Leads from two motors of a gantry robot meet at plugs on the back of its beam. This part is the base of their enclosure; a separate lid closes the top and long sides.

- Beam back: flat, 125 mm high, with M4 threads 144 mm apart, 18 and 2 mm below the enclosure's middle line.
- Contents: four mated plugs, 31 mm long, in two stacks with their middles 11 and 31 mm from the beam.
- Left end: one M20 cable fitting. Right end: one M20 and one M25. Their lock nuts are 24 and 30 mm across flats.
- An energy chain passes 50 mm behind the beam.
- The metal must be earthed through an M4 stud.
- Indoor use, IP20, shaken at 3 m/s².
- 120 a year.

The fittings need stiff end walls, while the fitter wants the sides open to reach the plugs. So the base is a simple U: a floor of 200 x 76 mm with a wall at each end, leaving the rest to the lid. It is laser-cut from 1.21 mm DC01, bent twice and painted.

The M25 lock nut sets the height. It measures 34.6 mm over its corners, so with its hole 21 mm up it spans 3.7 to 38.3 mm. That clears the bend below and stays within a 40 mm wall, and the lid still fits in front of the chain.

On the right the two holes are 39 mm apart. The nuts' corner radii add up to 31 mm, so both can be turned.

The floor has two 4.5 mm holes over the beam's threads and a 4 mm hole for the earth stud.

The part in build123d (millimetres):

```python
"""Junction box. Floor and ends of a wiring box

The origin is the middle of the floor's underside, which lies on the beam's back. Seen from the beam's front,
x runs from the left end to the right; y points down, and z away from the beam.
"""

from build123d import *

CLEAR = {3: 3.4, 4: 4.5, 5: 5.5, 6: 6.6, 8: 9, 20: 20.3, 25: 25.3}  # ISO 273 medium; close for the conduit threads
THIN = 1.21
STANDOFF = 40
JUNCTION = (200, 76)
JUNCTION_POSTS = ((-72, 18), (72, 2))
JUNCTION_ENTRIES, JUNCTION_EARTH = ((-1, -18, 20), (1, 21, 20), (1, -18, 25)), (-50, 26)  # each entry: end (-1 left, 1 right), across, thread; then the earth stud's place
ENTRY_Z = 21  # height of the entries above the floor's underside
DOWN = (0, 0, -1)
FAR = (1, 0, 0)
OTHER = (0, -1, 0)
HIGH = (Align.CENTER, Align.CENTER, Align.MAX)


def facing(points, way):
    return [Plane(p, z_dir=way).location for p in points]


def drilled(points, way, d, depth):
    """Holes in the face that looks toward way."""
    with Locations(*facing(points, way)):
        Cylinder(d / 2, depth, align=HIGH, mode=Mode.SUBTRACT)


def folded_section(plane, line, t, radius):
    """Sheet bent at right angles: `line` runs along one of its faces, and the metal lies to the left."""
    line = [Vector(p) for p in line]
    lefts = [(b - a).normalized().rotate(Axis.Z, 90) * t for a, b in zip(line, line[1:])]
    other = [p + before + after for p, before, after in zip(line, [Vector(), *lefts], [*lefts, Vector()])]
    with BuildSketch(plane) as section:
        Polygon(*line, *reversed(other), align=None)
        for p, q, before, after in zip(line[1:], other[1:], lefts, lefts[1:]):
            inside, outside = (q, p) if before.cross(after).Z > 0 else (p, q)
            fillet(section.vertices().sort_by_distance(inside)[0], radius)
            fillet(section.vertices().sort_by_distance(outside)[0], radius + t)
    return section.sketch


def channel_section(plane, span, leg):
    """Thin sheet bent to a U: its back's outside lies along the plane's x from 0 to span, and the legs rise along its y."""
    return folded_section(plane, [(0, leg), (0, 0), (span, 0), (span, leg)], THIN, THIN)


size = JUNCTION
posts = JUNCTION_POSTS
entries = JUNCTION_ENTRIES
earth = JUNCTION_EARTH

length, width = size
with BuildPart() as box:
    extrude(channel_section(Plane((-length / 2, width / 2, 0), FAR, OTHER), length, STANDOFF), width, OTHER)
    drilled([(*p, 0) for p in posts], DOWN, CLEAR[4], THIN)
    drilled([(*earth, 0)], DOWN, 4, THIN)
    for end, y, m in entries:
        drilled([(end * length / 2, y, ENTRY_Z)], (end, 0, 0), CLEAR[m], THIN)

result = box.part
```
